The slider hangs under a linear guide and carries one finger of an examination tool. A pivot pin pushes it inward, but must break free at 14 to 18 N if the finger is blocked, and then run 46 mm inward alone.

Datum: the pin's axis in normal work, x outward, z up from the slider's lowest level; the pin's foot passes at z −0.5, and between it and the lower bearing the pin has a 9 mm neck. The guide's carriage sits above at z 19, with M3 holes at x ±8, y ±7.5, tapped only 3 mm deep. The pin has two bearings, 10 × 4 mm, at z 2 and 12, with a hardened 7 mm spacer between. Use two M4 × 9 ball plungers (2.5 mm ball, from 12 N).

The finger's hanger bolts to a face at y 11.5: M3 screws at (x −76, z 4.5) and (−61, 14.5), 3 mm dowels at (−76, 14.5) and (−61, 4.5). It brings up to 7.6 N m about y. Dry room; 10 a year.

The pin's escape path is the heart of it: a straight track, 48 mm between end centres, slightly more than the stroke. It is 10.05 mm wide for the bearings. Between them a land narrows it to 8 mm, from z 6.1 to 11.9, which holds the pin in height and gives the plungers metal to sit in.

The plungers enter from both sides at x −2.4, z 9, and their balls rest on the spacer's inward side at about 31°. At 12 N each they let go at 2 × 12 × tan 31° = 14 N, and screwing them in raises it. But their faces stand only 0.1 mm clear of the spacer: more than a seventh of a turn further in, they block it and the pin can't break free. So set them against a spring balance, and see the pin run right through after each turn.

I mill it from 6061: the dowels see about 7.6/0.018 = 420 N each, which a plastic nose wouldn't hold in line. The nose is a 5.5 mm wall on the hanger's side. The body is 23 mm wide under the carriage and waisted behind it to save mass. Carriage screws come from below through 1.5 mm counterbores, so M3 × 20 screws engage 2.5 mm and can't bottom. They need button heads, 5.7 mm wide and 1.65 mm high: these stand out 0.15 mm below and 0.4 mm into the track, and still clear the pin's foot and neck. A cap head would catch the foot. Black anodising finishes it.

The model, in CadQuery:

```python
"""Slider. Hangs under the carriage. The pin's two bearings lie in its track, above and below a land that holds them in height and carries the plungers.
The hanger is screwed and dowelled to the side of its nose."""

import cadquery as cq

BEARING = {"624": (4, 13, 5, 6.9), "695": (5, 13, 4, 7.6), "MR105": (5, 10, 4, 7), "6700": (10, 15, 4, 11.7),  # bore, outside, width, inner ring
           "6704": (20, 27, 4, 22.3), "6801": (12, 21, 5, 14.9), "6803": (17, 26, 5, 19.9)}
EDGE = 0.3  # lead-in on seats and shaft ends
MILL_R = 3.5
PIN_D = 3
TRACK_WALL = 1
TOP_Z = 217
RAIL_FLOOR = TOP_Z - TRACK_WALL
GUIDE_H = 10
CARRIAGE_THREAD = 3
CARRIAGE_HOLES = [(x, y) for x in (-8, 8) for y in (-7.5, 7.5)]
SLIDER_Z, SLIDER_W, NOSE_T = 187, 23, 5.5
SLIDER_NOSE, SLIDER_HEEL = -80.5, 12  # along the rail, from the pivot
SLIDER_WAIST, SLIDER_TAPER, HEEL_NOTCH = (-6.5, 8), (-58, -53), 5  # the sides of its waist, the slanted end of it, and a notch between the outer screws
CARRIAGE_SCREW_L, CARRIAGE_ENGAGED = 20, CARRIAGE_THREAD - 0.5  # the screws end 0.5 short of the bottom of the carriage's thread
SLIDER_H = RAIL_FLOOR - GUIDE_H - SLIDER_Z
NOSE_COLUMNS, NOSE_ROWS, NOSE_END = (-76, -61), (4.5, 14.5), -56.5
NOSE_SCREWS, NOSE_PINS = list(zip(NOSE_COLUMNS, NOSE_ROWS)), list(zip(NOSE_COLUMNS, NOSE_ROWS[::-1]))
PIVOT_SEATS = (2, 12)
RELEASE_L, RELEASE_W, RELEASE_SLOT, RELEASE_PLAY = 48, BEARING["MR105"][1] + 0.05, 8, 0.1  # the track is longer than the pin's run of 46
PLUNGER_X = -2.4
PLUNGER_Z = (sum(PIVOT_SEATS) + BEARING["MR105"][2]) / 2

SLIDER_GRIP, BUTTON_CBORE, CLOSE_M3 = CARRIAGE_SCREW_L - CARRIAGE_ENGAGED, 6, 3.2
RELEASE_LAND = (PIVOT_SEATS[0] + BEARING["MR105"][2] + RELEASE_PLAY, PIVOT_SEATS[1] - RELEASE_PLAY)

side, (narrow, wide), (near, far) = SLIDER_W / 2, SLIDER_TAPER, SLIDER_WAIST
plan = [(SLIDER_HEEL, side), (-SLIDER_HEEL, side), (far - side - SLIDER_HEEL, far), (NOSE_END + side - far, far), (NOSE_END, side),
        (SLIDER_NOSE, side), (SLIDER_NOSE, side - NOSE_T), (narrow, side - NOSE_T), (wide, near), (-side - near - SLIDER_HEEL, near),
        (-SLIDER_HEEL, -side), (SLIDER_HEEL, -side)]
slider = cq.Workplane("XY").polyline(plan).close().extrude(SLIDER_H)

# The inside corners of an outline, which a mill leaves round.
hollow_corners = [slider.edges(cq.selectors.NearestToPointSelector((*plan[i], SLIDER_H / 2))).val() for i in (2, 3, 7, 9)]
slider = slider.newObject(hollow_corners).fillet(MILL_R)

slider = slider.cut(cq.Workplane("XY").center(SLIDER_HEEL, 0).slot2D(2 * HEEL_NOTCH, RELEASE_SLOT).extrude(SLIDER_H))
for width, z0, z1 in ((RELEASE_W, 0, RELEASE_LAND[0]), (RELEASE_SLOT, *RELEASE_LAND), (RELEASE_W, RELEASE_LAND[1], SLIDER_H)):
    slider = slider.cut(
        cq.Workplane("XY", origin=(-RELEASE_L / 2, 0, z0)).slot2D(RELEASE_L + width, width).extrude(z1 - z0)
    )
track_edges = [edge for end in ("<Z", ">Z") for edge in slider.faces(end).val().innerWires()[0].Edges()]
slider = slider.newObject(track_edges).chamfer(EDGE)

slider = (
    slider.faces("<Z").workplane(origin=(0, 0, 0))
    .pushPoints(CARRIAGE_HOLES)
    .cboreHole(CLOSE_M3, BUTTON_CBORE, SLIDER_H - SLIDER_GRIP)
)
slider = slider.cut(cq.Workplane("XZ").center(PLUNGER_X, PLUNGER_Z).circle(4 / 2).extrude(side, both=True))
slider = slider.cut(
    cq.Workplane("XZ", origin=(0, side, 0))
    .pushPoints(NOSE_SCREWS).circle(3 / 2)
    .pushPoints(NOSE_PINS).circle(PIN_D / 2 + 0.01)
    .extrude(NOSE_T + 2)
)

result = slider
```
